- End fitting of a levelling rod: it joins the rod to a pivot pin.
- Datum: the pin's axis, in the rod's plane.
- Two 6003 sealed bearings (17 × 35 × 10) sit side by side, centred on the plane.
- The rod has an M20 coarse thread that reaches from 56 to 98 mm from the pin. A lock nut 10 mm thick must fit on it, outside this part.
- On one side a lug's face stands 19 mm from the plane.
- A fitter must be able to see that enough thread is engaged.
- Pull and push up to 4.4 kN in work; about 12 kN in a rare crash. It swings slowly.
- Indoors with dust; two per robot, 800 a year.

A round head on a threaded shank is a simple shape to cast, and ductile iron stands the reversing pull. Sand casting leaves the bore, groove and holes to machine.

The head is Ø48 and 32 wide, which keeps 3 mm from the lug. The bearings enter from the open side against a 6 mm shoulder, and a circlip in a Ø37 groove holds them. About 5 mm of wall remains outside that groove.

The shank is Ø30 and ends at 82 mm, so the lock nut still finds full thread. The M20 thread is 32 deep, which leaves the rod 6 mm of adjustment inward. A Ø5 cross hole at 64 shows whether the rod has gone in far enough: once covered, about 20 mm is engaged. At that hole about 340 mm² of metal remains, so a 12 kN crash gives 35 MPa.

CAD program (CadQuery, mm):

```python
"""Coarse rod eye."""

from math import radians, tan
import cadquery as cq

DRAFT = 2
LEAD_IN = 0.8
PITCH = 2.5
DRILL_POINT = 140  # point angle in degrees

ROD_BEARING = (17, 35, 10)
ROD_D = 20
ROD_GAP = 56
EYE_R = 24
EYE_W = 32
EYE_SHANK = 82
EYE_SHANK_D = 30

EYE_SHOULDER_D, CIRCLIP_GROOVE = 29, (37, 1.6)

# the eye narrows away from the parting at z = 0
eye_end_r = EYE_R - EYE_W / 2 * tan(radians(DRAFT))
head = (
    cq.Workplane("XZ")
    .polyline([(0, -EYE_W / 2), (eye_end_r, -EYE_W / 2), (EYE_R, 0), (eye_end_r, EYE_W / 2), (0, EYE_W / 2)])
    .close()
    .revolve(360, (0, 0, 0), (0, 1, 0))
)

shank_outline = (
    cq.Sketch()
    .polygon([(12, 0), (EYE_SHANK, 0), (EYE_SHANK, EYE_SHANK_D / 2), (40, EYE_SHANK_D / 2), (30, 12), (12, 12), (12, 0)])
    .vertices(cq.selectors.NearestToPointSelector((40, EYE_SHANK_D / 2, 0)))
    .fillet(10)
    .reset()
    .vertices(cq.selectors.NearestToPointSelector((30, 12, 0)))
    .fillet(6)
    .reset()
)
shank = cq.Workplane("XY").placeSketch(shank_outline).revolve(360, (0, 0, 0), (1, 0, 0))

# bearing seat with a lead-in
width = ROD_BEARING[2]
mouth = EYE_W / 2
seat_r = ROD_BEARING[1] / 2
seat = (
    cq.Workplane("XZ")
    .polyline(
        [
            (0, mouth + 1),
            (seat_r + LEAD_IN, mouth + 1),
            (seat_r + LEAD_IN, mouth),
            (seat_r, mouth - LEAD_IN),
            (seat_r, -width),
            (0, -width),
        ]
    )
    .close()
    .revolve(360, (0, 0, 0), (0, 1, 0))
)
shoulder_bore = cq.Workplane("XY").circle(EYE_SHOULDER_D / 2).extrude(EYE_W, both=True)
circlip_groove = cq.Workplane("XY", origin=(0, 0, width)).circle(CIRCLIP_GROOVE[0] / 2).extrude(CIRCLIP_GROOVE[1])

# tapped hole for the rod
core = (ROD_D - PITCH) / 2
thread_end = ROD_GAP - 6
drill_end = thread_end - 3 * PITCH
tapping = (
    cq.Workplane("XY")
    .polyline(
        [
            (EYE_SHANK + 3, 0),
            (EYE_SHANK + 3, ROD_D / 2),
            (thread_end, ROD_D / 2),
            (thread_end, core),
            (drill_end, core),
            (drill_end - core / tan(radians(DRILL_POINT / 2)), 0),
        ]
    )
    .close()
    .revolve(360, (0, 0, 0), (1, 0, 0))
)

# the rod's thread must cover it
witness_hole = cq.Workplane("XY", origin=(ROD_GAP + 8, 0, 0)).circle(5 / 2).extrude(EYE_SHANK_D / 2 + 1, both=True)

result = (
    head.union(shank)
    .cut(seat)
    .cut(shoulder_bore)
    .cut(circlip_groove)
    .cut(tapping)
    .cut(witness_hole)
)
```
